Inside the elbow of a robot arm, ten lines must part so that each can be changed alone: eight M12 connectors with 15 mm bodies, one M17 connector with a 21 mm body, and an M16 air union with a 22 mm flange. The part that holds them stands on the flat iron floor of a round recess, 65 mm deep with a 220 mm mouth, along a chord 28 mm from the centre; the plugs reach 48 mm from it toward the centre, the sockets 18 mm the other way, and the heads of M12 screws stand 10 mm above the floor on a 160 mm circle. It takes the push of a hand on the plugs, must earth the cables' screens to the casting, stays dry behind a cover, and is needed 200 times a year.

Nine connectors and an air union along one chord call for a thin upright wall, and the screens need a conducting path to the floor. One piece of 2 mm steel sheet, laser-cut, bent once and zinc-plated, gives both; paint would insulate it. The casting itself is painted, so the floor under the foot must be masked or scraped bare before the panel goes on.

The wall is 202 mm wide, which passes the 220 mm mouth at this chord. Its top is 56 mm above the floor, inside the 65 mm depth. The lower edge stays 12 mm up, so that it passes 2 mm over the screw heads. Only a 52 mm neck goes down to the foot, which is held by two M5 screws.

The holes lie in two staggered rows, 25 and 45 mm above the floor. Neighbours in a row are 22 mm apart, which leaves 4 mm between the M17 body and the M12 bodies beside it. Five lines sit on each side, and the middle stays free for the foot's screws and a key.

The model, in CadQuery:

```python
"""Coupling panel: x runs along the chord, y up from the recess's floor, and z from the wall's back toward the recess's centre."""

import cadquery as cq

CLEARANCE = {3: 3.4, 4: 4.5, 5: 5.5, 6: 6.6, 8: 9, 10: 11, 12: 13.5, 16: 17.5}


def grid(us, vs):
    return [(u, v) for u in us for v in vs]


SHEET = 2
BEND_R = 2
SMALL_COUPLING, LARGE_COUPLING = (12, 15), (17, 21)  # the round connectors that part the harness at the elbow: thread, outside


def coupling_of(line):
    return LARGE_COUPLING if line == "J3 power" else SMALL_COUPLING


PANEL_SCREWS = grid((-16, 16), [15])
PANEL_PLACES = {"J3 power": (68, 25), "J3 encoder": (46, 25), "J4 power": (57, 45), "J4 encoder": (90, 25), "tool signals": (79, 45),
                "air": (-68, 25), "J5 power": (-57, 45), "J5 encoder": (-46, 25), "J6 power": (-79, 45), "J6 encoder": (-90, 25)}
PANEL_WIDE, PANEL_LEVELS, PANEL_FOOT = 202, (12, 56), (52, 24)

big = SHEET + BEND_R
low, high = PANEL_LEVELS
neck = PANEL_FOOT[0] / 2

# The upright, with its neck down to the bend
upright = (
    cq.Workplane("XY")
    .box(PANEL_WIDE, high - low, SHEET, centered=(True, False, False))
    .edges("|Z and <Y").fillet(4)
    .edges("|Z and >Y").fillet(12)
    .translate((0, low, 0))
    .union(
        cq.Workplane("XY")
        .box(PANEL_FOOT[0], low - big, SHEET, centered=(True, False, False))
        .translate((0, big, 0))
    )
    .edges("|Z")
    .edges(cq.selectors.BoxSelector((-neck - 1, low - 1, -1), (neck + 1, low + 1, SHEET + 1)))
    .fillet(3)
)

# The foot and its bend
foot = (
    cq.Workplane("YZ")
    .polyline([(big + 1, 0), (big + 1, SHEET), (SHEET, SHEET), (SHEET, PANEL_FOOT[1]), (0, PANEL_FOOT[1]), (0, 0)])
    .close()
    .extrude(PANEL_FOOT[0] / 2, both=True)
    .edges("|X").edges(cq.selectors.NearestToPointSelector((0, 0, 0))).fillet(big)
    .edges("|X").edges(cq.selectors.NearestToPointSelector((0, SHEET, SHEET))).fillet(BEND_R)
)

panel = upright.union(foot)

for line, spot in PANEL_PLACES.items():
    size = (16 if line == "air" else coupling_of(line)[0]) + 0.3
    panel = panel.cut(cq.Workplane("XY").center(*spot).circle(size / 2).extrude(SHEET))

panel = panel.cut(cq.Workplane("XZ").pushPoints(PANEL_SCREWS).circle(CLEARANCE[5] / 2).extrude(-SHEET))

result = panel
```
